- Carries the beater of a soft-serve freezing cylinder and is pulled out forwards by hand for each wash.
- Datum: the freezer door's inner face, on the axis; distances run to the back.
- Door: a plain bearing hole, 12 mm in diameter and 13 mm deep, ahead of the datum.
- Front paddle: 3 mm plate with a 16.1 mm bore, its rear face at 23 mm.
- Four beater plates with 22.2 mm bores, 5 mm thick, starting at 27, 99, 189 and 261 mm.
- Cylinder's rear wall: face at 277 mm, hole 23 mm. A V-ring seals on that face; it sits on 20 mm, its body from 271 to 275.7 mm.
- Drive socket: face at 301 mm, with a square hole of 17.2 mm, 22 mm deep, its corners rounded to a radius of 3.2 mm, which leaves 21.7 mm across them.
- Torque: 27 N m, tripped at 36; 176 rpm.
- Milk mix at -6 °C; 200 a year.

The plates' bores suit ground 304 bar of 22 mm, so the long middle needs no machining. Only the ends and the seal's groove are turned, and the square is milled.

From the front there is an 11.8 mm nose for the door's hole, then a stub of just under 16 mm that sets the paddle against a shoulder at 23 mm. The nose ends 2 mm short of the hole's bottom, and the stub starts 0.8 mm behind the door, which is the end float.

The groove is 20 mm across, so the V-ring comes out with the shaft at each wash.

The drive end is a 17 mm square, 20 mm long, with corners turned to 20.5 mm and a coned tip that finds the socket at any quarter turn. At 36 N m its shear stress is 36 000 / (0.208 × 17³) = 35 MPa, slightly more for the lost corners. The groove sees 23 MPa.

The model, in build123d:

```python
"""Beater shaft. Its coned square end finds the socket at each quarter turn. The seal sits in its groove, and comes out with it."""

from build123d import *

CUT = Mode.SUBTRACT
BORE_END = 277
SOCKET_X = 301
SHAFT_D = 22
STUB_D = 16
SPIDER_X = (27, 99, 189, 261)
END_FLOAT = 0.8
DRIVE_SQUARE = 17
DRIVE_L = 20
SEAL_D = 20
SEAL_GROOVE = (-6, -1.3)
PUSHER_X = SPIDER_X[0] - 4


def outline(plane, corners, r=0):
    with BuildSketch(plane) as sketch:
        with BuildLine():
            Polyline(*corners, close=True)
        make_face()
        if r:
            fillet(sketch.vertices(), r)
    return sketch.sketch


def half_section(*corners):
    """A turned profile, as (diameter, z)."""
    return outline(Plane.XZ, [(d / 2, z) for d, z in corners])


def box_section(plane, w, h, wall):
    with BuildSketch(plane) as sketch:
        Rectangle(w, h)
        Rectangle(w - 2 * wall, h - 2 * wall, mode=CUT)
    return sketch.sketch


stub, end, shoulder, (heel, toe) = STUB_D - 0.06, SOCKET_X + DRIVE_L, PUSHER_X, (BORE_END + x for x in SEAL_GROOVE)
with BuildPart() as part:
    revolve(half_section((0, -11), (10, -11), (11.8, -10), (11.8, END_FLOAT), (stub - 1, END_FLOAT), (stub, END_FLOAT + 0.5), (stub, shoulder), (SHAFT_D, shoulder),
                         (SHAFT_D, heel), (SEAL_D, heel), (SEAL_D, toe), (SHAFT_D, toe), (SHAFT_D, SOCKET_X), (SHAFT_D - 1.5, SOCKET_X), (SHAFT_D - 1.5, end - 4), (15, end), (0, end)), Axis.Z)
    extrude(box_section(Plane.XY.offset(SOCKET_X), DRIVE_SQUARE + 10, DRIVE_SQUARE + 10, 5), DRIVE_L, mode=CUT)

result = part.part
```
